Two sealed ball bearings, 28 mm outside, 12 mm bore and 8 mm wide, sit in one 28.01 mm housing bore of a drone motor. Their facing sides are 13 mm apart. Please design the piece that keeps the outer rings at that distance.

The inner rings spin at up to 4,000 rpm with a sleeve of their own between them, 15 mm outside and 13 mm long. The inner rings measure 17.1 mm outside, and the seals fill the space out toward the outer rings' rims. Nothing of your part may touch what turns, or the seals.

The propeller pulls the shaft upward with up to 147 N. If the lower bearing takes all of it, that force passes through your part to the upper outer ring. The part goes in by hand from below, after the upper bearing. The housing is aluminium and warms with the motor. We need 3,000 a year.

What matters here is length. If this ring and the sleeve between the inner rings differ, the bearings are either loaded against each other or left loose. So it is turned and faced to 13 mm, the same length as that sleeve.

The outside is 27.9 mm, which leaves 0.11 mm in the bore, enough to drop in by hand. The inside is 25 mm. That keeps the ring on the outer races' rims, off the seals, and 5 mm clear all round of the spinning sleeve.

The wall is then 1.45 mm, with 120 mm² of section. At 147 N that is 1.2 MPa, so strength does not decide the material. I use 6061-T6 because it grows with the aluminium housing as the motor warms, and it turns quickly. It stays a plain ring, without grooves or flanges.

CAD program (CadQuery, mm):

```python
"""Bearing spacer."""

import cadquery as cq

POD_PAD_Z = 7
PILOT_H = 1
LIP_D = 25
BEARING_D = 28
BEARING_W = 8
BEARING_ZS = (POD_PAD_Z - PILOT_H, 27)
SPACER_D = BEARING_D - 0.1
SPACER_L = BEARING_ZS[1] - BEARING_ZS[0] - BEARING_W
d = SPACER_D
bore = LIP_D
length = SPACER_L

result = cq.Workplane("XY").circle(d / 2).circle(bore / 2).extrude(length)
```
